A small motor inside a robot's wrist drives a pulley by a toothed belt. This part holds the motor and sets the belt's tension.

Datum: the wrist axis, with distances measured back from it along the forearm, on the housing's side face.

- Motor: 60 mm square, 1.4 kg, axis at 135 mm, below the face. Pilot 50 mm in diameter, 3 mm high; four M4 screws on a 70 mm circle, reaching 4 mm past its flange.
- Housing: an opening from 96 to 169 mm, ±34; M4 threads at 89 mm, ±27, and at 121 mm, ±41.
- The endless belt goes over the pulley's flange only with the motor 5.4 mm nearer the axis.
- Cover posts stand up to 73 mm on both sides, and from 173 mm on the middle line.
- Belt pull: about 200 N.

60 a year.

The motor hangs in the opening, so a flat plate across it is the simplest carrier. It is laser-cut from 5 mm S235 and zinc plated.

The motor's screws reach 4 mm past its flange and end inside the plate's threads, so nothing sticks out toward the belt. A 50.3 mm hole centres the motor on its pilot.

Four slots let the plate travel 7 mm toward the wrist axis and 1.5 mm away. The first is more than the 5.4 mm that the belt needs to slip on; the second tightens it. The outline runs from 82 to 170 mm, so at the ends of its travel it stays 2 mm and 1.5 mm off the cover posts.

Four M4 screws at about 4 kN hold 2.4 kN by friction, against 200 N of belt pull, so the tension needs no separate jack screw.

The model, in CadQuery:

```python
"""Motor slide, drawn about the wrist's centre: y runs back along the forearm, and x points out of the housing's side face, which lies at x = 57."""

import cadquery as cq

CLEAR = {3: 3.4, 4: 4.5, 5: 5.5, 6: 6.6, 8: 9, 10: 11, 12: 13.5, 16: 17.5}  # ISO 273

# The servo motor's flange
MOTOR_5_PILOT = 50
MOTOR_5_BOLT_CIRCLE = 70
MOTOR_5_SCREW = 4

WRIST_SIDE = 57
BELT_PITCH = 3
BELT_TEETH = 120
PULLEY_TEETH = 30
BELT_SPAN = (BELT_TEETH - PULLEY_TEETH) * BELT_PITCH / 2
SLIDE_T, SLIDE_TRAVEL = 5, (-1.5, 7)  # the plate that tightens the belt; 5.4 toward the wrist centre let the belt over a flange
SLIDE_OUTLINE = [(82, -35), (110, -47), (136, -47), (170, -28), (170, 28), (136, 47), (110, 47), (82, 35)]
SLIDE_SCREW = 4
SLIDE_TAPS = [(89, -27), (89, 27), (121, -41), (121, 41)]


def make_motor_slide():
    plate = (
        cq.Workplane("YZ", origin=(WRIST_SIDE, 0, 0))
        .polyline(SLIDE_OUTLINE)
        .close()
        .extrude(SLIDE_T)
        .edges("|X and (not >Y)")
        .fillet(4)
        .edges("|X and >Y")
        .fillet(6)
    )

    # the motor's pilot and its screws
    motor = (
        cq.Workplane("YZ", origin=(WRIST_SIDE, BELT_SPAN, 0))
        .circle(MOTOR_5_PILOT / 2 + 0.15)
        .polarArray(MOTOR_5_BOLT_CIRCLE / 2, 45, 360, 4)
        .circle(MOTOR_5_SCREW / 2)
        .extrude(SLIDE_T)
    )

    # the slots in which the plate slides on its screws
    travel = SLIDE_TRAVEL[1] - SLIDE_TRAVEL[0]
    width = CLEAR[SLIDE_SCREW]
    slots = (
        cq.Workplane("YZ", origin=(WRIST_SIDE, 0, 0))
        .pushPoints([(y + sum(SLIDE_TRAVEL) / 2, z) for y, z in SLIDE_TAPS])
        .slot2D(travel + width, width)
        .extrude(SLIDE_T)
    )

    return plate.cut(motor).cut(slots)


result = make_motor_slide()
```
